Two of these arms form the outer frame of a single scissor that lifts a cart's deck; 40 are needed a year. From the centre pivot, a pin in a lined bush of 25 mm outside diameter joins the deck at 750 mm on one side, and a 38.1 mm axle tube crosses at 750 mm on the other; the pivot itself is a spherical bearing with a race 42 mm in diameter and 16 mm wide, fitted from outside. The inner arm and the deck beam leave a space 79 mm wide, with 25 mm to stay free for fingers on each side, and the deck plate lies 38.1 mm above the deck pin. When the lift stalls, each arm takes up to 2.21 kN·m of bending at the centre, worst with the deck caught about 460 mm up, and up to 23 kN of thrust.

A flat bar on edge suits this load: 76.2 x 19.05 mm, laser-cut from S355 plate. It leaves 30 mm on each side for fingers.

The weakest section is at the bearing's bore. Its modulus is about 15,300 mm³, so stalled bending gives 144 MPa; thrust on the 650 mm² that remain adds 35 MPa. About 180 MPa against a yield of 345 leaves room for a load that sits to one side.

Over the last 130 mm the arm tapers to ends of 34 mm radius. At full depth its edge would touch the deck plate, 38.1 mm above the pin.

The race's seat is 17.2 mm deep from the outboard face and ends on a shoulder with a 39.5 mm opening. The shoulder is thin and takes side load only. The seat is drilled, so the race is bonded in with retaining compound; the bush seat is reamed to 25 mm in line through the welded frame.

The model, in CadQuery:

```python
"""Outer arm. The centre bearing goes in from +Z, the outboard face, until its chamfer sits on the cone that the drill leaves."""

from math import acos, atan2, cos, hypot, radians, sin, tan
import cadquery as cq

INCH = 25.4
T19 = 19.05
LEAD_IN = 0.5
ARM_L, ARM_H, ARM_END_R, ARM_TAPER = 1500, 3 * INCH, 34, 130
BUSH_D = 25
BEARING_SEAT = 53 / 32 * INCH
BEARING_SHOULDER = 39.5
BEARING_DEPTH = 17.2
AXLE_TUBE_HOLE = 38.5


def cutter(points):
    """(radius, z) points, revolved about Z."""
    return cq.Workplane("XZ").polyline(points).close().revolve(360, (0, 0, 0), (0, 1, 0))


def seat(d, length):
    """The room of a reamed hole with a lead-in at each mouth, about Z."""
    r, z = d / 2, length / 2
    return cutter([(0, -z), (r + LEAD_IN, -z), (r, LEAD_IN - z), (r, z - LEAD_IN), (r + LEAD_IN, z), (0, z)])


def make_arm():
    """Flat arm about its centre pin: a bush seat at -X, the axle tube's hole at +X."""
    end, h = ARM_L / 2, ARM_H / 2
    knee = end - ARM_TAPER
    # Where the tapered edge touches the round end
    angle = atan2(h, -ARM_TAPER) - acos(ARM_END_R / hypot(ARM_TAPER, h))
    x, y = end + ARM_END_R * cos(angle), ARM_END_R * sin(angle)
    return (
        cq.Workplane("XY")
        .moveTo(-knee, h)
        .lineTo(knee, h)
        .lineTo(x, y)
        .threePointArc((end + ARM_END_R, 0), (x, -y))
        .lineTo(knee, -h)
        .lineTo(-knee, -h)
        .lineTo(-x, -y)
        .threePointArc((-end - ARM_END_R, 0), (-x, y))
        .close()
        .moveTo(end, 0)
        .circle(AXLE_TUBE_HOLE / 2)
        .extrude(T19 / 2, both=True)
        .cut(seat(BUSH_D, T19).translate((-end, 0, 0)))
    )


r, top = BEARING_SEAT / 2, T19 / 2
floor = top - BEARING_DEPTH
shoulder = cq.Workplane("XY").circle(BEARING_SHOULDER / 2).extrude(T19, both=True)
bearing = cutter([(0, floor - r / tan(radians(59))), (r, floor), (r, top - LEAD_IN), (r + LEAD_IN, top), (0, top)])

result = make_arm().cut(shoulder).cut(bearing)
```
